- Middle of a servo motor's frame: it holds the stator, carries its heat to the air and takes its torque, 4.3 N m at peak.
- Datum: the front face, with z toward the rear. The rear casting's face lies at z = 62.
- Stator core: steel, 60.08 in diameter, 53 long, its front end at z = 4.5 within a tenth or so.
- Castings at both ends: spigots 59.97 in diameter, 3.3 long, each with an O-ring.
- Four M5 tie screws run through lengthwise, at (-14.6, 31) from the axis and every quarter turn on.
- Outside: 72 square, in line with the castings. Four M6 screws farther forward, on a 75 circle at 45 degrees, are tightened with a key from behind, past this part.
- About 95 C at stall, in air of 40 C; splashed with water.
- 5,000 a year.

The section stays the same along the whole length, so the shell is an extrusion in 6063-T6 with the bore and four screw channels already in it. It is sawn, faced to 62 mm and bored.

The corners are scooped with a 10 mm radius, so that a ball-ended key can reach the M6 screws. The sides keep 6 mm of wall, and 1.5 mm stays between each screw channel and the bore.

The bore is 60.00, and the shell is shrunk on hot. At 95 C aluminium gains 11.5e-6 x 60 x 75 = 0.05 mm on the steel core, which leaves 0.03 of the 0.08 mm grip.

The hot shell must stop at the right place at once. Boring from both ends leaves a ledge of 58.6 mm, ending at z = 4.5, for the core to land on. The same bore serves both spigots and their O-rings.

CAD program (OpenSCAD, mm):

```openscad
// Stator shell.

$fn = 96;
eps = 0.01;

function quartered(x, y) = [[x, y], [-y, x], [-x, -y], [y, -x]];

CLEARANCE_HOLE = 5.5;  // M5
// square, distance of the corner scoops from the middle, their radii
FRAME = 72;
SCOOP = 22;
SCOOP_R = 10;
SCOOP_EDGE = 2;
TIE_SCREWS = quartered(-14.6, 31);
SHELL_X = 41;
SHIELD_X = 103;
SHELL_BORE = 60;
SHELL_LENGTH = SHIELD_X - SHELL_X;
BORE_CHAMFER = 0.4;
// the stator's stop
LEDGE_D = 58.6;
LEDGE_Z = 4.5;
LEDGE_WIDTH = 0.4;

// The motor's section: a square with its corners scooped out for the flange screws.
module scooped_square() {
    offset(r = SCOOP_EDGE) offset(delta = -SCOOP_EDGE)
        difference() {
            square(FRAME, center = true);
            for (p = quartered(SCOOP + FRAME / 2, SCOOP + FRAME / 2))
                translate(p)
                    offset(r = SCOOP_R)
                        square(FRAME - 2 * SCOOP_R, center = true);
        }
}

// The bore with its chamfered mouths and the ledge left standing in it.
module shell_inside() {
    r = SHELL_BORE / 2;
    ledge_r = LEDGE_D / 2;
    mouth_r = r + BORE_CHAMFER + eps;
    rotate_extrude($fn = 192)
        polygon([
            [0, -eps],
            [mouth_r, -eps],
            [r, BORE_CHAMFER],
            [r, LEDGE_Z - LEDGE_WIDTH - (r - ledge_r)],
            [ledge_r, LEDGE_Z - LEDGE_WIDTH],
            [ledge_r, LEDGE_Z],
            [r, LEDGE_Z],
            [r, SHELL_LENGTH - BORE_CHAMFER],
            [mouth_r, SHELL_LENGTH + eps],
            [0, SHELL_LENGTH + eps]
        ]);
}

difference() {
    linear_extrude(SHELL_LENGTH) scooped_square();
    shell_inside();
    for (p = TIE_SCREWS)
        translate([p[0], p[1], -eps])
            cylinder(d = CLEARANCE_HOLE, h = SHELL_LENGTH + 2 * eps);
}
```
